On a low-lift truck, two lugs join the fork frame's heel plate to the lifting links. Design the lug. Datum: x forward from the heel plate's load face, z up from the floor, forks lowered.

- The heel plate is 15 mm thick and can be slotted to suit.
- The link's pivot is at x 70, z 200. Its bush is 23 mm outside and 20 mm long.
- Two link plates stand 22 mm apart, one each side of the lug.
- The lug passes a body wall at x 25 to 31, through an opening from z 106 to 266. Lowered, it must rest on the opening's lower edge as the forks' stop.
- The frame rises 116 mm, and moves up to 11.5 mm back midway.
- Link force on each lug, lowered: 4.1 kN up and 1.7 kN toward the forks. Raised: 5.2 kN up and 0.9 kN toward the forks.
- 400 a year.

The wall's opening sets the shape. With its underside on the stop at z 106, the lug can be at most 266 − 116 − 106 = 44 mm deep where it passes the wall. I make it 40, which leaves 4 mm at full lift. It then turns upward to the pivot. The upright starts at x 50, so it still clears the wall by 7.5 mm when the frame moves back.

A 20 mm plate supports the bush over its full length and leaves 1 mm to each link.

Both cases bend the root about alike. Raised, it sees 5.2 × 55 + 0.9 × 74 = 353 N m at the heel plate's front. On 20 x 40 mm that is 66 MPa, comfortable for S355 beside a weld.

The lug is laser-cut. Its end goes right through the heel plate, flush with the load face, and is welded there. Both lugs' bush seats are reamed in line after welding, because heat would pull them out of line. The eye keeps 8.5 mm of steel round the seat.

The model, in FreeCAD:

```python
"""Lift lug, drawn from the side: y is the height above the floor. x is 0 at the body wall's rear face, so the brief's x is 25 more."""

import math

import FreeCAD as App
import Part
from FreeCAD import Vector

HEEL_X = -25
LUG_AT = (45, 200)
BUSH_OD = 23
LUG_T = 20
LUG_LOW, LUG_DEEP = 106, 40


def rounded(before, p, after, r):
    """Start, middle and end of the arc of radius r that rounds the corner p."""
    a, b = (before - p).normalize(), (after - p).normalize()
    half = a.getAngle(b) / 2
    run = r / math.tan(half)
    return p + a * run, p + (a + b).normalize() * (r / math.sin(half) - r), p + b * run


def make_lift_lug():
    (x, z), high = LUG_AT, LUG_LOW + LUG_DEEP
    heel_low, heel_high = Vector(HEEL_X, LUG_LOW, 0), Vector(HEEL_X, high, 0)
    toe, shoulder = Vector(x - 13, LUG_LOW, 0), Vector(x + 20, high + 4, 0)
    right, top, left = Vector(x + 20, z, 0), Vector(x, z + 20, 0), Vector(x - 20, z, 0)

    toe_arc = rounded(heel_low, toe, shoulder, 20)
    shoulder_arc = rounded(toe, shoulder, right, 20)
    inner_arc = rounded(left, Vector(x - 20, high, 0), heel_high, 12)

    curves = [
        Part.LineSegment(heel_low, toe_arc[0]),
        Part.Arc(*toe_arc),
        Part.LineSegment(toe_arc[2], shoulder_arc[0]),
        Part.Arc(*shoulder_arc),
        Part.LineSegment(shoulder_arc[2], right),
        Part.Arc(right, top, left),
        Part.LineSegment(left, inner_arc[0]),
        Part.Arc(*inner_arc),
        Part.LineSegment(inner_arc[2], heel_high),
        Part.LineSegment(heel_high, heel_low),
    ]
    face = Part.Face(Part.Wire([c.toShape() for c in curves]))
    lug = face.extrude(Vector(0, 0, LUG_T))
    return lug.cut(Part.makeCylinder(BUSH_OD / 2, LUG_T, Vector(x, z, 0)))


result = make_lift_lug()
Part.show(result)
```
